- Cross member that ties the front and rear landing legs on one side of a cargo drone. The legs stand 136 mm apart, centre to centre.
- Each end is bonded into a round socket. The sockets are 18.1 mm in diameter at the bottom and 19 mm deep, and their stop faces are 110 mm apart.
- The stop faces are rings with a 15 mm opening.
- Landing with forward drag bends each end with up to 19 N·m.
- Outdoors in rain and wet grass; light weight matters.
- Yearly need: 1,200.

Bending at the ends decides the wall. An 18 mm tube with 1.5 mm of wall has a section modulus of 296 mm³, so 19 N·m gives 64 MPa. Aluminium 6061-T6 carries that with a wide margin, and the piece weighs about 23 g.

The 15 mm bore also matches the opening in the stop faces, so the tube's whole end ring rests on them. The outside leaves 0.1 mm on the diameter for adhesive at the bottom of the socket.

The rung is a plain length of stock tube, sawn to 110 mm. It has no holes: bonding holds it, and a cross hole would weaken it right where it bends most. The ends are deburred so they don't scrape the adhesive away, and the tube is anodised against the weather.

The model, in OpenSCAD:

```openscad
// Rung.

$fn = 96;

SKID_D = 18;
LEG_WALL = 1.5;
LEG_Y = 68;
RUNG_STOP = 13;
RUNG_L = 2 * (LEG_Y - RUNG_STOP);

eps = 0.01;

module tube(d, wall, length) {
    rotate([90, 0, 90])
        difference() {
            cylinder(d = d, h = length);
            translate([0, 0, -eps])
                cylinder(d = d - 2 * wall, h = length + 2 * eps);
        }
}

tube(SKID_D, LEG_WALL, RUNG_L);
```
